Two flat steel arms cross in the side frame of a small scissor lift and must swing on each other at their middles. Design the pivot that joins them for good.

- The inner arm is 7 mm thick. Its middle holds a lined bush with a 10 mm bore, 6 mm long.
- A shim ring, 10 mm bore and 0.5 mm thick, lies between the arms.
- The outer arm is 7 mm thick, with a 7 mm hole that opens at 90 degrees to 8.4 mm on its outer face.
- The inner arm turns on the pivot; the outer arm may be fixed to it.
- A rail passes 3 mm outside the outer arm.
- Load: 1.0 kN across the pivot at the start of a lift, with slow swings of one arm on the other through about 105 degrees.
- Dry room, greased at assembly.
- 4,000 a year.

Since the joint is never opened, a shoulder rivet does it in one piece and leaves the outer face flush, well clear of the rail.

The shoulder is 9.96 mm across, to run in the 10 mm bush. It is 7.75 mm long: arm, shim and 0.25 mm of play, so that spreading the tail clamps the outer arm against the shoulder and never pinches the inner one. A head 15 mm across and 2 mm thick keeps the inner arm on.

The tail is 6.95 mm thick and is spread into the 8.4 mm countersink. The load acts about 4 mm from the shoulder's face, which gives 4 N m; on the tail alone (33 mm³) that is about 120 MPa. The bush sees 1,000 N / (10 x 6) = 17 MPa.

Cold-heading steel C10C is soft enough to spread without cracking. The rivet is turned from bar and zinc plated.

CAD program (CadQuery, mm):

```python
"""Rivet. A shoulder rivet as set: z = 0 is the shoulder, and the tail is spread into the outer arm's countersink."""

import cadquery as cq

ARM_T = 7
PIN_D = 9.96
SHIM_T = 0.5
RIVET_HEAD, RIVET_HEAD_T, RIVET_TAIL, RIVET_SINK, RIVET_PLAY = 15, 2, 7, 8.4, 0.25
RIVET_TAIL_D, RIVET_DIMPLE = RIVET_TAIL - 0.05, 4.5


def turned(*outline):
    """A solid of revolution about z, from (diameter, z) corners."""
    return (
        cq.Workplane("XZ")
        .polyline([(d / 2, z) for d, z in outline])
        .close()
        .revolve(360, (0, 0), (0, 1))
    )


RIVET_SHOULDER = ARM_T + SHIM_T + RIVET_PLAY

under_head, top = -RIVET_SHOULDER, -RIVET_SHOULDER - RIVET_HEAD_T

result = turned((0, top), (RIVET_HEAD, top), (RIVET_HEAD, under_head), (PIN_D, under_head), (PIN_D, 0),
                (RIVET_TAIL_D, 0), (RIVET_TAIL_D, ARM_T - (RIVET_SINK - RIVET_TAIL_D) / 2), (RIVET_SINK, ARM_T),
                (RIVET_DIMPLE, ARM_T), (0, ARM_T - RIVET_DIMPLE / 3))
```
